A gas cylinder balances a robot's forearm by pushing on a forked crank. Design the pin that joins them. Measure from the head's seat in the near lug, a recess 86 mm wide and 15 deep. The near lug has a 52 mm bore from 0 to 18. The gap runs from 18 to 68 and holds the cylinder's eye, 46 wide with a 50.04 mm bushed bore. The far lug has a blind 48 mm bore from 68 to 130, with a drill's point at its end and an M12 thread beyond.

The cylinder pushes with up to 45 kN and swings round the pin at every move. The near lug hangs on a thin bridge, so count on the far one alone. Fitters must be able to draw the pin from the head's side, the only open one. 200 a year.

If only the far lug bears, the pin is a cantilever. The push acts at the gap's middle, 25 mm from the far lug: 45 kN x 25 mm = 1.1 kN m. At 48 mm diameter with a 13.5 mm hole that makes 104 MPa, easy for heat-treated 42CrMo4.

A loose pin would rock as the push swings round it, so both seats are pressed, 0.04 mm over their bores. The far seat is 60 mm long. The diameters step down from 52 to 50 to 48, so each seat passes the bores ahead of its own without scraping. I turn the pin from bar and grind both seats and the journal in one holding.

The far seat grips with about 60 MPa and the near one with 50. At a friction of 0.12 they take 65 + 16 = 81 kN to press in, more than an M12 screw can pull: about 70 kN in class 12.9. So the pin is cooled in liquid nitrogen, which shrinks it by 0.09 mm, and slipped in until its coned end rests on the drill's point. A long M12 screw through the middle holds it there, and is tightened when the pin is warm again.

For removal, an M24 thread in the head, round that screw's pocket, takes a puller. The cylinder must be bled first: charged, it throws its eye aside with up to 45 kN as the pin leaves. The puller stands on the near lug, and would bend the thin bridge with the far seat's 65 kN. So the eye's 2 mm of play on each side is first packed with slotted shims, which pass that push through the eye to the far lug.

CAD program (build123d, mm):

```python
"""Crank pin. Its head's underside is z = 0, 1 mm outside the head's seat in the near lug, and it points to -z. The places of seat and lugs below count from a plane 10 mm inside that seat."""

import math
from typing import NamedTuple
from build123d import *

PITCH = {3: 0.5, 4: 0.7, 5: 0.8, 6: 1, 8: 1.25, 10: 1.5, 12: 1.75, 16: 2, 24: 3}  # metric coarse
TAP_DRILL = {3: 2.5, 4: 3.3, 5: 4.2, 6: 5, 8: 6.8, 10: 8.5, 12: 10.2, 16: 14, 24: 21}
CLEARANCE = {3: 3.4, 4: 4.5, 5: 5.5, 6: 6.6, 8: 9, 10: 11, 12: 13.5, 16: 17.5}
COUNTERBORE = {6: 11, 8: 15, 10: 18, 12: 20, 16: 26}
SLIP = 0.03
DRILL_POINT = 0.3  # length of a drill's point, in diameters


class Holes(NamedTuple):
    """Holes into a face. A counterbore of the diameter sink has its floor on that face and is sunk high."""
    name: str
    face: Plane
    points: list
    d: float
    depth: float
    thread: float = 0
    thread_depth: float = 0
    sink: float = 0
    sunk: float = 0
    reamed: bool = False
    pitch: float = 0  # of a fine thread
    broken: float = 0  # depth of the countersink on a mouth that stays open


def tapped(name, face, points, size, depth, drilled=0, sink=0, sunk=0):
    return Holes(name, face, points, TAP_DRILL[size], drilled or depth + math.ceil(2.5 * PITCH[size]), size, depth, sink, sunk)


def upper(z, frame=Location(), x=0, y=0):
    """A face that looks along the frame's z."""
    return Plane(frame * Pos(x, y, z))


def lower(z, frame=Location(), x=0, y=0):
    """A face that looks against the frame's z; its places are (x, -y)."""
    return Plane(frame * Pos(x, y, z) * Rot(180, 0, 0))


def turned(*profile, at=Plane.XY):
    """A body of revolution about the z of at, from corners (r, z) or (r, z, fillet)."""
    with BuildPart() as body:
        with BuildSketch(Plane.XZ):
            add(outline(*profile))
        revolve(axis=Axis.Z)
    return body.part.moved(at.location)


def drum(at, d, length, edge=0):
    """A cylinder that stands on a plane, with its free edge rounded."""
    return turned((0, 0), (d / 2, 0), (d / 2, length, edge), (0, length), at=at)


class Round(NamedTuple):
    """A circle that an anticlockwise outline wraps."""
    u: float
    v: float
    r: float


class Cham(NamedTuple):
    """A chamfered corner."""
    u: float
    v: float
    size: float = 0.5


def outline(*stations):
    """A sketch through corners (u, v), (u, v, fillet) or Cham, and round Round circles."""
    radii = [s.r if isinstance(s, Round) else 0 for s in stations]
    runs = []
    for k, station in enumerate(stations):
        after = (k + 1) % len(stations)
        a, b = Vector(station[:2]), Vector(stations[after][:2])
        heading = math.atan2((b - a).Y, (b - a).X) + math.asin((radii[k] - radii[after]) / (b - a).length)
        out = Vector(math.sin(heading), -math.cos(heading))
        runs.append((a + out * radii[k], b + out * radii[after]))
    with BuildSketch() as sketch:
        with BuildLine():
            for k, (start, end) in enumerate(runs):
                Line(start, end)
                if radii[k]:
                    TangentArc(runs[k - 1][1], start, tangent=runs[k - 1][1] - runs[k - 1][0])
        make_face()
        corners = [s for s in stations if not isinstance(s, Round) and len(s) > 2 and s[2]]
        for corner in sorted(corners, key=lambda s: s[2]):
            finish = chamfer if isinstance(corner, Cham) else fillet
            finish(sketch.vertices().sort_by_distance(Vector(corner[:2]))[0], corner[2])
    return sketch.sketch


LUG_GAP = (8, 58)
BALANCER_PIN, BALANCER_PIN_HEAD, BALANCER_PIN_END, HEAD_SEAT = 50, (82, 12), 78, -10  # of a plain pin, which lends this one its journal, head and seat
BALANCER_PIN_CONE = 3  # its end is turned to a drill's point this far
CRANK_PIN_STEPS, CRANK_PIN_FLOOR, CRANK_PIN_PRESS = (52, 48), 120, 0.04  # its seats in the near and the far lug
PIN_HEAD_Y, PIN_SCREW_SEAT = HEAD_SEAT - 1, -14
BALANCER_PIN_PROFILE = [
    (COUNTERBORE[12] / 2, BALANCER_PIN_HEAD[1]), Cham(BALANCER_PIN_HEAD[0] / 2, BALANCER_PIN_HEAD[1], 1), Cham(BALANCER_PIN_HEAD[0] / 2, 0), ((BALANCER_PIN - SLIP) / 2, 0, 0.8),
    ((BALANCER_PIN - SLIP) / 2, PIN_HEAD_Y - BALANCER_PIN_END + BALANCER_PIN_CONE), (BALANCER_PIN / 2 - BALANCER_PIN_CONE / (2 * DRILL_POINT), PIN_HEAD_Y - BALANCER_PIN_END),
    (CLEARANCE[12] / 2, PIN_HEAD_Y - BALANCER_PIN_END), (CLEARANCE[12] / 2, PIN_SCREW_SEAT), (COUNTERBORE[12] / 2, PIN_SCREW_SEAT)]


def crank_pin_rounds():
    """Its seat in the near lug, its journal and its seat in the far lug: diameter, from, to."""
    near_lug, far_lug, floor = (PIN_HEAD_Y - y for y in (*LUG_GAP, CRANK_PIN_FLOOR))
    return [(CRANK_PIN_STEPS[0] + CRANK_PIN_PRESS, near_lug + 1, -0.4), (BALANCER_PIN - SLIP, far_lug + 2, near_lug - 1), (CRANK_PIN_STEPS[1] + CRANK_PIN_PRESS, floor + 1.5, far_lug)]


def crank_pin_profile():
    rounds, floor = crank_pin_rounds(), PIN_HEAD_Y - CRANK_PIN_FLOOR
    tip, mouth = CRANK_PIN_STEPS[1] / 2 - BALANCER_PIN_CONE / (2 * DRILL_POINT), CRANK_PIN_PULLER.d / 2
    return [(mouth, BALANCER_PIN_HEAD[1]), *BALANCER_PIN_PROFILE[1:3], (rounds[0][0] / 2, 0, 0.8), *[(d / 2, z) for d, low, high in rounds for z in (high, low)][1:],
            (CRANK_PIN_STEPS[1] / 2 - 1, floor - 0.6), (tip, floor - BALANCER_PIN_CONE), (CLEARANCE[12] / 2, floor - BALANCER_PIN_CONE), (CLEARANCE[12] / 2, PIN_SCREW_SEAT), (mouth, PIN_SCREW_SEAT)]


CRANK_PIN_PULLER = tapped("puller thread", upper(BALANCER_PIN_HEAD[1]), [(0, 0)], 24, 18, BALANCER_PIN_HEAD[1] - PIN_SCREW_SEAT)  # round its screw's head

with BuildPart() as pin:
    add(turned(*crank_pin_profile()))
    add(drum(lower(BALANCER_PIN_HEAD[1]), CRANK_PIN_PULLER.thread, CRANK_PIN_PULLER.thread_depth), mode=Mode.SUBTRACT)

result = pin.part
```
